A screw compressor breathes in through a brass poppet, which suction opens and vessel air shuts at idle. This part lies between compressor housing and valve body and guides the poppet. Heights count from the valve body's underside, y from the inlet's axis.

- **Poppet:** a cup of 20 mm bore and 22 mm outside. Shut, its skirt is at 7 mm and its inner roof at 26 mm. It drops 7 mm to open, and this part stops it.
- **Spring:** 8 mm outside, 24 mm long when shut, under the poppet's roof.
- **Intake:** the neck above is 29 mm wide, the housing's bore below 46 mm. Don't throttle the flow.
- **Shutting air:** 2 bar from an upright G1/8 solenoid valve at y = 58 mm, seated at 10 mm, must reach the cup's inside.
- **Joint:** M5 threads in the housing on a 48 mm square; O-rings of 50 mm bore above and below, in grooves of the valve body and the housing.
- **Surroundings:** oily air, hot housing.
- **Quantity:** 1,500 a year.

Guide, air passage and pilot line meet here, so one piece milled from aluminium flat bar does all three.

The post is 19.92 mm in diameter, 0.08 mm under the cup's bore. It rises 18 mm: 11 mm stay inside the shut poppet, and 1 mm is left under its roof when open. Air at 2 bar lifts the cup with 0.2 × 314 mm² = 63 N, against about 0.1 × (661 − 314) = 35 N of suction.

Seven 11 mm holes pass 665 mm², as much as the 29 mm neck with 661 mm². They leave a ring of plate round the post, on which the skirt lands. An eighth hole is missing, because the pilot way runs there.

That way is gun drilled from the end of the arm, 3.5 mm wide and then 3 mm. The 7 mm plate leaves at least 1.75 mm above and below these bores. A pressed-in 4 mm ball closes its mouth. The air rises through the post, past the spring in its 8.5 mm pocket.

The model, in OpenSCAD:

```openscad
// Inlet guide. z = 0 is the plate's underside, 7 mm below the valve body's
// underside, from which the brief counts its heights.

$fn = 96;

G18 = [9.73, 0.907];  // ISO 228: diameter, pitch
G18_CORE = 8.8;  // tap drill
CLEAR_M5 = 5.5;
POINT = tan(20) / 2;  // height of a 140 degree drill point, in diameters
SAND_STOCK = 2.5;

INLET_SQUARE = 66;
INLET_SCREWS = 48;
GUIDE_T = 7;
POST_D = 20;
POST_TOP = 25;
PILOT_Y = 58;
PILOT_H = 17;
INLET_SPRING_Z = 9;
POST_PLAY = 0.08;
PILOT_PAD = 24;
BALL_D = 4;
PILOT_NOSE = [0, PILOT_Y + PILOT_PAD / 2, GUIDE_T / 2];


// A cutter that goes down from z = 0, with a tip below its depth.
module cutter(d, depth, tip = 0) {
    rotate_extrude()
        polygon([[0, SAND_STOCK], [d / 2, SAND_STOCK], [d / 2, -depth], [0, -depth - tip]]);
}

module drill(d, depth) {
    cutter(d, depth, d * POINT);
}

module counterbore(d, depth) {
    cutter(d, depth);
}

module countersink(d, depth = 0) {
    cutter(d, depth, d / 2);
}

module reamed(d, depth) {
    drill(d - 0.2, depth + 1);
    countersink(d + 0.8);
    cutter(d, depth);
}

// A tapped hole with a chamfered mouth; it is drilled two pitches deeper.
module port(size, core, depth) {
    drill(core, depth + ceil(2 * size[1]));
    countersink(size[0] + 0.5);
    cutter(size[0], depth);
}

// A centred square with rounded corners.
module rounded_square(size, radius) {
    c = size / 2 - radius;
    hull()
        for (x = [-c, c], y = [-c, c])
            translate([x, y]) circle(radius);
}

// The square plate, and the arm that carries the solenoid valve.
module guide_outline() {
    half = INLET_SQUARE / 2;
    arm = PILOT_PAD / 2;
    radius = 7;

    rounded_square(INLET_SQUARE, 9);
    translate([-arm, 0]) square([PILOT_PAD, PILOT_Y]);

    // fillets between the plate and the arm
    for (side = [0, 1])
        mirror([side, 0])
            difference() {
                translate([arm - 1, half - 1]) square(radius + 1);
                translate([arm + radius, half + radius]) circle(radius);
            }
}

module pilot_outline() {
    translate([0, PILOT_Y]) rounded_square(PILOT_PAD, 3);
}

module guide_holes() {
    // air holes
    for (k = [1 : 7])
        rotate(45 * k) translate([0, 17.2, GUIDE_T]) drill(11, GUIDE_T + 0.5);

    // spring room
    translate([0, 0, POST_TOP]) {
        counterbore(8.5, POST_TOP - INLET_SPRING_Z);
        drill(4, POST_TOP - 2.2);
    }

    // solenoid port
    translate([0, PILOT_Y, PILOT_H]) {
        port(G18, G18_CORE, 8.5);
        drill(4, PILOT_H - 3);
    }

    // screws
    for (x = [-1, 1], y = [-1, 1])
        translate([x * INLET_SCREWS / 2, y * INLET_SCREWS / 2, GUIDE_T])
            drill(CLEAR_M5, GUIDE_T + 0.5);

    // ball seat
    translate(PILOT_NOSE) rotate([-90, 0, 0])
        reamed(BALL_D - 0.1, 1.5 * BALL_D);
}

module pilot_way() {
    translate(PILOT_NOSE) rotate([-90, 0, 0]) {
        counterbore(3.5, 40);
        counterbore(3, PILOT_NOSE[1]);
    }
}


difference() {
    union() {
        linear_extrude(GUIDE_T) guide_outline();
        linear_extrude(PILOT_H) pilot_outline();
        cylinder(d = POST_D - POST_PLAY, h = POST_TOP);
    }
    guide_holes();
    pilot_way();
}
```
